- Hand lever for a doll's pram's parking brake, worked by a small child.
- Datum: the pivot's axis, and the plane of the lever's inner face there. Angles count from the handle toward the crank.
- Pivot: a fixed 6 mm stud, with 3.4 mm under its head.
- A push rod is pinned to the inner face, 14 mm from the pivot at 104 degrees. The pin's 3.5 mm tail is riveted in the lever. The rod pushes back with about 75 N.
- Stop: a second 6 mm stud, 14 mm from the pivot. It must limit the swing to 100 degrees, standing at −140 degrees with the brake on and −40 with it off.
- With the brake off, the handle lies across a leaf spring whose outer face is 5 to 6 mm inside the datum plane. Fingers need 12 mm there.
- A soft tip, moulded separately, is pushed on the end.
- Must take 90 N at the tip, in the direction of swing, against the stop.
- Outdoors. 2,000 a year.

A flat bell crank does all this in one piece, laser-cut from 3 mm S355 steel, bent and zinc-plated.

The handle reaches 88 mm from the pivot. Even if the rod's whole force acted square to the crank, the child would need only 75 · 14 / 88 = 12 N.

The blade is 12 mm wide. At the 6.3 mm pivot hole, 90 N on the tip gives 90 · 88 / 61.6 = 129 MPa, about a third of the steel's yield.

Its straight edges are the stops. The 16 mm tail meets the stud with the brake on, and the handle's own edge meets it with the brake off. With half the blade and half the stud making 9 mm, that comes to the 100 degrees asked.

Between 22 and 44 mm from the pivot the handle steps outward by 12 mm, which leaves about 17 mm to the spring. Small barbs near the end hold the tip.

CAD program (OpenSCAD, mm):

```openscad
// Brake lever. A bell crank, joggled to clear the spring. Its tail meets the stop when on, its handle when off.

$fn = 96;

// points in side view are [x, z]

// The direction at this angle in side view.
function way(angle) = [cos(angle), sin(angle)];

function slope(v) = atan2(v.y, v.x);

// The point at this height over a place, which is [point, angle].
function above(place, height) = place[0] + height * way(place[1] + 90);

LARGE_R = 150;
REAR_AXLE = [100, LARGE_R];
AXLE_D = 8;
SPRING_T = 4;
SADDLE_R = 4.25;
SPRING_LOW = REAR_AXLE.y - AXLE_D / 2 + 2 * SADDLE_R + SPRING_T / 2;
SPRING_LINE = [[-187, 179], [-62, 160], [50, SPRING_LOW], [136, SPRING_LOW], [246, 214]];

// The spring's middle plane at x, on its straights along the bottom.
function on_spring(x) =
    let (
        i = [for (i = [1 : len(SPRING_LINE) - 1]) if (SPRING_LINE[i].x > x) i][0],
        a = SPRING_LINE[i - 1],
        b = SPRING_LINE[i]
    )
    [a + (b - a) * ((x - a.x) / (b.x - a.x)), slope(b - a)];

SHAFT = above(on_spring(2), -SPRING_T / 2 - SADDLE_R);
ARM_ANGLE = 267;
ARM_PIN = 58;
ROD_FOOT = SHAFT - ARM_PIN * way(ARM_ANGLE);
BRAKE_T = 3;
BRACKET_H = 27;
LEVER_PIVOT = above(on_spring(170), SPRING_T / 2 + BRACKET_H);
LEVER_ANGLE = 94;
LEVER_L = 88;
LEVER_W = 12;
LEVER_TAIL = 16;
LEVER_JOGGLE = 12;
CRANK_R = 14;
PAST_CENTRE = 22;
CRANK_ANGLE = slope(ROD_FOOT - LEVER_PIVOT) + PAST_CENTRE;
BRAKE_PIN_TAIL = 3.5;
LEVER_PIN_D = 6;
PIN_PLAY = 0.3;

mid = BRAKE_T / 2;
crank = CRANK_ANGLE - LEVER_ANGLE;

// the joggled strip, seen from above
bend = atan2(LEVER_JOGGLE, 44 - 22);
shift = mid * tan(bend / 2);
top = LEVER_JOGGLE + BRAKE_T;
inner = [[22 - shift, BRAKE_T], [44 + shift, LEVER_JOGGLE]];
outer = [[22 + shift, 0], [44 - shift, top]];
inner_r = 2 * BRAKE_T - mid;
outer_r = 2 * BRAKE_T + mid;

steps = 8;
into = [for (i = [0 : steps]) bend * i / steps];
out_of = [for (i = [0 : steps]) bend * (steps - i) / steps];

// The arc that rounds a corner; turn is 1 at the first bend, -1 at the second.
function fillet(corner, radius, turn, angles) =
    let (centre = corner + turn * radius * [-tan(bend / 2), 1])
    [for (a = angles) centre + turn * radius * [sin(a), -cos(a)]];

module strip() {
    translate([0, 0, -25])
        linear_extrude(50)
            polygon(concat(
                [[-30, 0]],
                fillet(outer[0], outer_r, 1, into),
                fillet(inner[1], inner_r, -1, out_of),
                [[LEVER_L + 5, LEVER_JOGGLE], [LEVER_L + 5, top]],
                fillet(outer[1], outer_r, -1, into),
                fillet(inner[0], inner_r, 1, out_of),
                [[-30, BRAKE_T]]
            ));
}

// the outline in side view
module handle() {
    translate([(LEVER_L - LEVER_TAIL) / 2, 0])
        offset(r = 2) offset(delta = -2)
            square([LEVER_TAIL + LEVER_L, LEVER_W], center = true);
}

module arm() {
    rotate(crank)
        difference() {
            union() {
                translate([0, -LEVER_W / 2]) square([CRANK_R, LEVER_W]);
                translate([CRANK_R, 0]) circle(d = LEVER_W);
            }
            translate([CRANK_R, 0]) circle(BRAKE_PIN_TAIL / 2 + 0.05);
        }
}

// barbs hold the tip
module barbs() {
    translate([LEVER_L - 10, 0])
        polygon([
            [0, -LEVER_W / 2 - 0.6], [4, -LEVER_W / 2],
            [4, LEVER_W / 2], [0, LEVER_W / 2 + 0.6]
        ]);
}

module pivot() {
    circle(d = LEVER_PIN_D + PIN_PLAY);
}

intersection() {
    strip();
    translate([0, 20, 0])
        rotate([90, 0, 0])
            linear_extrude(30)
                difference() {
                    union() {
                        handle();
                        arm();
                        barbs();
                    }
                    pivot();
                }
}
```
